A padded thigh cuff is pulled upward at its rear peak with up to 200 N, and soft padding alone would stretch there. This piece reinforces the right cuff from the peak round the inside of the thigh. From a datum at the back of the thigh, x toward the other leg and y up, the pulling tab has a lap of 25 × 38 mm centred on (46, 113) and stands at 79 degrees to the x axis. The cuff's inner arm is 46 mm wide and slopes down to a buckle tab whose lap begins at (311, -107). The piece must stay within the cuff's outline and add little bulk between the legs. 3,000 a year; machine-washed.

Pull enters at the peak and should leave along the inner arm toward the buckle, so the facing is one unbroken piece of cloth along that path. At 0.5 mm it adds hardly any bulk between the legs. The laser cuts it flat, and it rolls with the cuff.

At the top it lies under the ring's tab and reaches about 8 mm past the tab's outer side, so that every stitch of the tab goes through it. From there its free edge runs down the back of the thigh and slants to the cuff's lower edge. The outer half of the cuff, away from the path of pull, stays uncovered and open to air.

On the inner arm it takes the full width of 46 mm. It ends parallel to the end of the buckle's tab and about 1 mm short of it, so that the two don't pile up. Its other edges follow the cuff's outline.

The part in CadQuery (millimetres):

```python
"""Right cuff facing, rolled as worn. The origin lies between the hip joints, the wearer faces -y and z is up.
The datum at the back of the thigh is the origin of the flat pattern; on this right piece it lies at (-100, 113, -79)."""

import math
import cadquery as cq

PAD_T = 5  # face cloth laminated on the roll to an open 3D spacer knit, and cut as one
TAPE_T = 0.4
PAD_TOP = PAD_T + TAPE_T
CUFF_SEAT = (100, 113, -79, 180, 14, -3)
CUFF_OUTLINE = [(63, 145, 14), (20, 154, 14), (-19, 47, 110), (-180, 10, 300), (-343, -98, 26), (-305, -157, 26), (-150, -62, 300), (11, -46, 300),
                (97, -76, 300), (200, -104, 300), (304, -133, 100), (353, -136, 12), (363, -107, 12), (321, -90, 100), (215, -60, 300), (145, -39, 200), (42, 10, 60)]
CUFF_FOLDS = [
    [(20, 80, 95, 18, 90)],  # the peak on the buttock
    [(-44, -15, 178, 40, 25), (-76, -16, 185, 31, 50), (-116, -18, 192, 20, 95), (-192, -24, 199, 26, 65), (-230, -36, 198, 21, 75),
     (-268, -52, 205, 28, 45), (-300, -68, 201, 30, 25)],  # round the outside of the thigh
    [(62, -38, -4, 50, 20), (88, -50, -1, 24, 50), (118, -60, 0, 10, 125), (152, -70, -4, 13, 125), (188, -78, -15, 13, 110),
     (222, -86, -22, 8, 155), (256, -92, -29, 33, 45), (290, -96, -22, 39, 30)]]  # between the legs, and over the outer arm in front


def heading(degrees):
    return cq.Vector(math.cos(math.radians(degrees)), math.sin(math.radians(degrees)), 0)


class Fold:
    """Cloth that lies in the plane `before` rolls about an axis. start, way and width give the rolled strip in the pattern."""

    def __init__(self, before, u, v, across, angle, radius):
        self.before, self.angle = before, angle
        self.way = heading(across)
        self.width = math.radians(angle) * radius
        self.start = cq.Vector(u, v, 0) - self.way * (self.width / 2)
        self.centre = self.start - cq.Vector(0, 0, radius)
        self.after = self.plane(self.width)

    def depth(self, point):
        return (point - self.start).dot(self.way)

    def plane(self, depth):
        """The pattern's plane where it touches the roll, that far into the fold."""
        axis = cq.Vector(-self.way.y, self.way.x, 0)
        turn = cq.Location(self.centre, axis, self.angle * depth / self.width)
        return self.before * turn * cq.Location((self.centre + self.way * depth) * -1)

    def divide(self, face, depth):
        """The parts of a pattern before and beyond a line that far into the fold."""
        parts = face.split(cq.Face.makePlane(2000, 2000, self.start + self.way * depth, self.way)).Faces()
        return [f for f in parts if self.depth(f.Center()) < depth], [f for f in parts if self.depth(f.Center()) > depth]


class Drape:
    """A surface that unrolls: a flat seat, and arms of folds that lead away from it."""

    def __init__(self, seat, arms):
        self.seat, self.arms = seat, arms

    def patches(self, pattern):
        """The pattern in flat and rolled patches, each with its plane or its fold."""
        rest, out = [pattern], []
        for arm in self.arms:
            parts = [arm[0].divide(face, 0) for face in rest]
            rest, ahead = [f for near, _ in parts for f in near], [f for _, far in parts for f in far]
            for last, fold in zip([None, *arm], arm):
                corners = [fold.depth(v.Center()) for face in ahead for v in face.Vertices()]
                inside = {round(d, 6): d for d in corners if 0.01 < d < fold.width - 0.01}
                depths = sorted([0, fold.width, *inside.values()])
                for depth in depths[1:] if last is None else depths:
                    parts = [fold.divide(face, depth) for face in ahead]
                    out += [(f, fold if depth else fold.before) for near, _ in parts for f in near]
                    ahead = [f for _, far in parts for f in far]
            out += [(face, arm[-1].after) for face in ahead]
        return out + [(face, self.seat) for face in rest]

    def ply(self, pattern, low, high):
        """The solid between two heights over the pattern."""
        patches, skin = self.patches(pattern), []
        middles = [edge.positionAt(0.5) for face, _ in patches for edge in face.Edges()]
        for face, on in patches:
            rim = [edge for edge in face.Edges() if sum((edge.positionAt(0.5) - m).Length < 1e-4 for m in middles) == 1]
            if isinstance(on, cq.Location):
                levels = [on * cq.Location((0, 0, h)) for h in (low, high)]
                skin += [face.moved(level) for level in levels]
                rails = [[edge.moved(level) for level in levels] for edge in rim]
            else:
                rails = []
                for edge in rim:
                    count = 5 + round(abs(on.angle * (on.depth(edge.positionAt(1)) - on.depth(edge.positionAt(0))) / on.width) / 10)
                    points = sorted((edge.positionAt(k / count) for k in range(count + 1)), key=on.depth)
                    depths = [on.depth(p) for p in points]
                    planes, shares = [on.plane(d) for d in depths], [(d - depths[0]) / (depths[-1] - depths[0]) for d in depths]
                    rails.append([
                        cq.Edge.makeSpline(
                            [cq.Vector((plane * cq.Location(p + cq.Vector(0, 0, h))).toTuple()[0]) for plane, p in zip(planes, points)],
                            parameters=shares)
                        for h in (low, high)])
                skin += [cq.Face.makeRuledSurface(*pair) for pair in zip(*rails)]
            skin += [cq.Face.makeRuledSurface(*pair) for pair in rails]
        return cq.Solid.makeSolid(cq.Shell.makeShell(skin)).fix()


def panel(seat, arms):
    """The drape of a pad from its seat and its rows of folds."""
    x, y, z, yaw, pitch, roll = seat
    base = (cq.Location((x, y, z)) * cq.Location((0, 0, 0), (0, 0, 1), yaw)
            * cq.Location((0, 0, 0), (1, 0, 0), 90 + pitch) * cq.Location((0, 0, 0), (0, 0, 1), roll))
    folded = []
    for rows in arms:
        plane, arm = base, []
        for row in rows:
            arm.append(Fold(plane, *row))
            plane = arm[-1].after
        folded.append(arm)
    return Drape(base, folded)


def pattern(corners):
    """A flat pattern from its corners and their radii."""
    flat = cq.Face.makeFromWires(cq.Wire.makePolygon([cq.Vector(c[0], c[1], 0) for c in corners], close=True))
    for x, y, radius in (c for c in corners if len(c) > 2):
        corner = min(flat.Vertices(), key=lambda v: (v.Center() - cq.Vector(x, y, 0)).Length)
        flat = flat.fillet2D(radius, [corner])
    return flat


def cloth(drape, outline, low, thickness):
    """One ply of cloth."""
    return cq.Workplane(obj=drape.ply(outline, low, low + thickness).clean())


CUFF = panel(CUFF_SEAT, CUFF_FOLDS)
FACING_T = 0.5
FACING_EDGE = [(90, 170), (37, 170), (21, 95, 200), (16, -4, 80), (130, -104), (294, -150), (324, -70), (200, 60)]  # what of the cuff the facing covers


def make_left_cuff_facing():
    """Runs up under the ring's tab and is sewn with it; it carries the pull from the peak round the inside of the thigh."""
    return cloth(CUFF, pattern(CUFF_OUTLINE).intersect(pattern(FACING_EDGE)).Faces()[0], PAD_TOP, FACING_T)


left = make_left_cuff_facing()

result = left.mirror("YZ")
```
